Under the quartz cell of a plankton camera we need a piece that seals it, leads the water away and sets the cell square to the light beams, within half a degree in its own seat.

Datum: the cell's centre, z up.
- Cell: 8 × 8 × 20 mm, standing upright, with its channel in the middle. It must not be clamped hard.
- Seal: an O-ring 4 × 1.5 mm under the cell.
- Above the cell: a cone, screwed to the mount, holds the cell down through a second such O-ring. Its face lies at z = 10.15, with a groove 1 mm deep, so the cell floats between the two rings.
- Mount: an 11.4 mm bore from above down to z = −27. Below that lies a slot 14.06 mm wide (y) that runs from x = −22 to 14 and is open down to z = −35. M3 threads point down at x = ±9.
- Drain: a 1/4-28 flat-bottom nut from below, tightened and loosened often.

It carries sea water at 4 bar, bleach and biocide.

The nut's torque mustn't reach the quartz. So a flange, 26 × 14 × 7.5 mm, fits the mount's slot with 0.06 mm of play and takes the torque on its flanks. Two sunk M3 screws hold it up.

From the flange an 11.34 mm spigot rises through the bore to the cell. Its top has a slot 8.06 mm wide and 2 mm deep for the quartz. The play allows 0.06/8 mm, or 0.43°. Slot and flange flanks are milled in one set-up, so they are square to each other.

The O-ring lies in a groove 1 mm deep. The slot's floor stays 0.15 mm below the cell, so the ring has 1.15 mm of height and is squeezed by 23%. The quartz rests on rubber alone. A 2 mm bore leads down to the threaded port.

PPSU bears the bleach and cuts cleanly. For 20 a year, milling from bar needs no tool.

The part in FreeCAD (millimetres):

```python
"""Cell outlet. Takes the cell in its slot on the bench; its flange, screwed into the mount's slot, squares the cell to the beams and bears the nut's torque"""

import FreeCAD as App
import Part
from FreeCAD import Vector

DOWN = Vector(0, 0, -1)

CLEARANCE = {2: 2.4, 2.5: 2.9, 3: 3.4, 4: 4.5, 5: 5.5, 6: 6.6}
CAP_HEAD = {2: (3.8, 1.5), 2.5: (4.5, 2), 3: (5.5, 2.5), 4: (7, 3), 5: (8.5, 4), 6: (10, 5)}  # ISO 4762: head, key
PORT_D = 6.35
PORT_CORE = 5.45
PORT_THREAD = 6.5
PORT_DEPTH = 8
LEAD_IN = 0.3
CELL_SIDE = 8
CELL_H = 20
CELL_BORE = 11.4
CELL_GLAND = (4.1, 7.9)
CELL_GLAND_DEPTH = 1
CELL_END = CELL_H / 2 + 0.15  # four lengths of +-0.05 leave the rings 17 to 30%, and the quartz clear of both seats
OUTLET_FLANGE, OUTLET_BORE, OUTLET_GRIP = ((-13, 13), (-7, 7), (-34.5, -27)), 2, 4
OUTLET_Z, CELL_SLOT = OUTLET_FLANGE[2], (CELL_SIDE + 0.06, 2)
OUTLET_SCREWS = [Vector(x, 0, OUTLET_Z[1]) for x in (-9, 9)]


def block(x, y, z):
    return Part.makeBox(x[1] - x[0], y[1] - y[0], z[1] - z[0], Vector(x[0], y[0], z[0]))


def disc(d, z0, z1):
    return Part.makeCylinder(d / 2, z1 - z0, Vector(0, 0, z0))


def bores(points, way, d, depth):
    """Holes into the face that looks along way, with a flat floor."""
    return [Part.makeCylinder(d / 2, depth, p, way * -1) for p in points]


def clearance(points, way, m, grip, sunk):
    """Clearance holes from the mating face out to the screws' heads, with counterbores beyond."""
    holes = bores([p + way * grip for p in points], way, CLEARANCE[m], grip)
    heads = bores([p + way * (grip + sunk) for p in points], way, CAP_HEAD[m][0] + 0.3, sunk)
    return holes + heads


def ports(points, way):
    return bores(points, way, PORT_D, PORT_THREAD) + bores(points, way, PORT_CORE, PORT_DEPTH)


def cell_gland():
    """The groove for an O-ring under the cell; the ring clings to its inner lip."""
    (inner, outer), face, floor = CELL_GLAND, -CELL_END, -(CELL_END + CELL_GLAND_DEPTH)
    return disc(outer, floor, face).cut(disc(inner, floor, face))


half, top = CELL_SLOT[0] / 2, CELL_SLOT[1] - CELL_END
side = [(half, -CELL_END), (half, top - LEAD_IN), (half + LEAD_IN, top)]
profile = side + [(-x, z) for x, z in reversed(side)]
slot = Part.Face(Part.makePolygon([Vector(x, -CELL_BORE, z) for x, z in profile + profile[:1]]))

outlet = block(*OUTLET_FLANGE).fuse(disc(CELL_BORE - 0.06, OUTLET_Z[1], top)).removeSplitter()
outlet = outlet.cut(slot.extrude(Vector(0, 2 * CELL_BORE, 0)))
outlet = outlet.cut(cell_gland())
cuts = ports([Vector(0, 0, OUTLET_Z[0])], DOWN)
cuts.append(disc(OUTLET_BORE, OUTLET_Z[0], 0))
cuts += clearance(OUTLET_SCREWS, DOWN, 3, OUTLET_GRIP, OUTLET_Z[1] - OUTLET_Z[0] - OUTLET_GRIP)
for tool in cuts:
    outlet = outlet.cut(tool)

result = outlet.removeSplitter()
Part.show(result)
```
